Design the middle gear of a 48 to 1 hobby gearbox. It turns freely on a 2 mm steel pin at up to about 1,430 rpm, greased, and passes 0.01 N m at stall. It is slipped on over the pin's knurled end, whose crests measure 2.16 mm across.

Take z along the pin. A nylon pinion with 15 teeth, from z = -3.8 to 0.7, drives it. It in turn drives a nylon wheel with 30 teeth, from z = 2.6 to 4.4. Both turn on one line, 11.25 mm from the pin. All teeth are module 0.5, 20 degrees. The nylon pinion's roots are a quarter of a module deeper than standard, and the nylon wheel's teeth a quarter of a module longer. Each of the two stages must reduce by 2.

A crown gear on that other line has tooth tips at z = -2.75, which must not be touched. Acetal faces of the slowly turning axle stand on the pin's own line at z = -2.35 below and z = 4.9 above. The bearings have play, so the centre distance can grow slightly in use. Yearly need: 80,000.

Two reductions of 2 at 11.25 mm centres and module 0.5 give 30 teeth for the driven wheel and 15 for the pinion, moulded as one piece. Acetal against the nylon neighbours keeps the teeth from running on their own material. The gear's ends do meet acetal, but straight teeth give next to no thrust, so they only rub lightly in the grease.

The wheel is 2.2 mm wide, from z = -2.2 to 0. That clears the crown's teeth by 0.55 mm and the next wheel by 2.6 mm. The pinion goes on up to z = 4.75, so its one profile both meets the next wheel and sets the end play of 0.15 mm at each end.

At stall the pinion's teeth carry 10 N mm / 3.75 mm = 2.7 N, which is little for this width. The wheel's teeth are a quarter of a module longer than standard, so they stay in contact when the bearings' play opens the centres. The nylon pinion's deeper roots leave their tips 0.125 mm. This gear's own pinion has the same deeper roots, for the long teeth of the next wheel.

The bore is 2.2 mm over nearly 7 mm of length, which keeps the gear's tilt to 1.8 degrees, and is chamfered at both ends. It passes the pin's knurl with 0.04 mm to spare, so it must not be moulded tighter than 2.16 mm.

CAD program (CadQuery, mm):

```python
"""Second gear."""

from math import acos, cos, pi, radians, sin, tan
import cadquery as cq

PIN_D = 2
RUN = 0.2
END_PLAY = 0.15
LEAD_IN = 0.3
MODULE = 0.5
PRESSURE_ANGLE = 20
BACKLASH = 0.08
PINION_TIP_D = 5.7
ROOT_FLARE = 0.12  # slope by which a flank spreads below its base circle
LONG_TEETH = 0.25  # modules by which the wheels' teeth are longer, so that they stay in contact at the bearings' full play
SMALL_TEETH = 9
PINION_TEETH = 15
WHEEL_TEETH = 30
SECOND_Z = -2.2
OUTPUT_Z = 4.9
SECOND_W = 2.2


def half_tooth(teeth, shift, r):
    """Half the angle that an involute tooth spans at radius r."""
    angle = radians(PRESSURE_ANGLE)
    local = acos(min(1, MODULE * teeth / 2 * cos(angle) / r))
    thickness = MODULE * (pi / 2 + 2 * shift * tan(angle)) - BACKLASH / 2
    return thickness / (MODULE * teeth) + tan(angle) - angle - tan(local) + local


def spur(teeth, z, shift=0.0, turn=0):
    """A spur gear's outline with a tooth on +x, turned on by turn."""
    pitch = MODULE * teeth / 2
    wheel = teeth >= WHEEL_TEETH
    root = pitch + MODULE * (shift - 1.25 - (0 if wheel else LONG_TEETH))
    tip = PINION_TIP_D / 2 if teeth == SMALL_TEETH else pitch + MODULE * (shift + 1 + (LONG_TEETH if wheel else 0))
    start = max(root, pitch * cos(radians(PRESSURE_ANGLE)))
    middle = (start + tip) / 2

    def point(k, r, side):
        angle = radians(turn) + 2 * pi * k / teeth + side * (half_tooth(teeth, shift, r) + ROOT_FLARE * max(0, start - r) / r)
        return r * cos(angle), r * sin(angle)

    outline = cq.Workplane("XY", origin=(0, 0, z)).moveTo(*point(0, root, -1))
    for k in range(teeth):
        if k > 0:
            outline = outline.lineTo(*point(k, root, -1))
        if start > root:
            outline = outline.lineTo(*point(k, start, -1))
        outline = (
            outline.threePointArc(point(k, middle, -1), point(k, tip, -1))
            .lineTo(*point(k, tip, 1))
            .threePointArc(point(k, middle, 1), point(k, start, 1))
        )
        if start > root:
            outline = outline.lineTo(*point(k, root, 1))
    return outline.close()


def gear_bore(bottom, top):
    """The running fit of a gear on its pin, chamfered at both ends."""
    r = (PIN_D + RUN) / 2
    return (
        cq.Workplane("XZ")
        .polyline([(0, bottom), (r + LEAD_IN, bottom), (r, bottom + LEAD_IN), (r, top - LEAD_IN), (r + LEAD_IN, top), (0, top)])
        .close()
        .revolve(360, (0, 0), (0, 1))
    )


wheel = spur(WHEEL_TEETH, SECOND_Z).extrude(SECOND_W)
pinion = spur(PINION_TEETH, SECOND_Z + SECOND_W, turn=180).extrude(OUTPUT_Z - END_PLAY - SECOND_Z - SECOND_W)

result = wheel.union(pinion).cut(gear_bore(SECOND_Z, OUTPUT_Z - END_PLAY))
```
